A gripper's jaws run on caged rollers in a channel, and their tails come out at both ends as they open. Each end needs a closure that also stops the two roller cages from creeping out.

- Datum: head underside z 0, middle plane y 0.
- Recess in the head: 28.4 wide, z 4 to 29, 0.5 deep, lower corners rounded to 3.5.
- M2.5 threads at y ±11, z 17.5.
- Jaw tail: 11 wide, z 20 to 28, with a 90° V-groove in each side at z 24, about 2.6 deep. It slides through by 10 mm and must not touch.
- Cages: 0.3 thick, 8 high, at y ±5.75, z 24; they push only lightly.
- Two per product, 1,000 a year.

The cages run in the narrow gap beside the jaw, so a plain opening round the tail would catch them by only 0.1 mm. The cover therefore has two pointed tongues that reach into the tail's V-grooves and stand in the cages' way.

Such fine tongues suit thin, hard sheet. Stainless spring strip, 0.5 mm thick, lies flush in the recess and needs no coating. Laser cutting makes the whole outline without a tool.

The window is 11.6 mm wide and open at the top, with its lower edge at z 19.7, so the tail has 0.3 mm of room. The tongues keep about the same distance from the groove's flanks, and their tips are rounded.

The outline is 0.3 mm smaller than the recess all round. Holes of Ø2.9 for the M2.5 screws let the cover be centred on the tail before it is tightened.

The part in CadQuery (millimetres):

```python
"""End cover. Shuts the channel round the jaw's tail; its two tongues reach into the vees, and stop the roller cages."""

import math

import cadquery as cq

LEAD = 0.5
HEAD_L = 29


def pair(x, y):
    return [(x, y), (-x, y)]


CHANNEL_W = 12
COVER_T, COVER_FROM, COVER_R, COVER_PLAY = 0.5, 4, 3.5, 0.3
COVER_SCREW_Y, COVER_SCREW_Z, COVER_HOLE_D = 11, 17.5, 2.9
JAW_W = 11
TAIL_FROM = 20
ROLLER_D = 4
GUIDE_Z = 24
RAIL_W = 8
RAIL_SEAT_W = CHANNEL_W + 2 * RAIL_W
RAIL_SET = 0.2  # room behind the rear rail, which set screws push on to the rollers


def cover_outline(play=0, over=0):
    """An end cover or its recess, across by height."""
    width = RAIL_SEAT_W + 2 * (RAIL_SET - play)
    height = HEAD_L + over - COVER_FROM - 2 * play
    return (
        cq.Sketch()
        .push([(0, COVER_FROM + play + height / 2)])
        .rect(width, height)
        .reset()
        .vertices("<Y")
        .fillet(COVER_R)
        .reset()
        .vertices(">Y")
        .fillet(LEAD)
        .reset()
    )


tongues = (
    cq.Workplane("XY")
    .pushPoints(pair(JAW_W / 2 + COVER_PLAY, GUIDE_Z))
    .polygon(4, (ROLLER_D - 2 * COVER_PLAY) * math.sqrt(2))
    .extrude(COVER_T)
)

window = (
    cq.Workplane("XY")
    .center(0, TAIL_FROM - COVER_PLAY + HEAD_L / 2)
    .rect(JAW_W + 2 * COVER_PLAY, HEAD_L)
    .extrude(COVER_T)
    .edges("|Z")
    .fillet(LEAD)
    .cut(tongues)
    .edges("|Z")
    .edges(cq.selectors.BoxSelector((-JAW_W / 2, GUIDE_Z - 1, -1), (JAW_W / 2, GUIDE_Z + 1, COVER_T + 1)))
    .fillet(LEAD)
)

cover = (
    cq.Workplane("XY")
    .placeSketch(cover_outline(COVER_PLAY))
    .extrude(COVER_T)
    .pushPoints(pair(COVER_SCREW_Y, COVER_SCREW_Z))
    .circle(COVER_HOLE_D / 2)
    .cutBlind(COVER_T)
    .cut(window)
)

result = cover
```
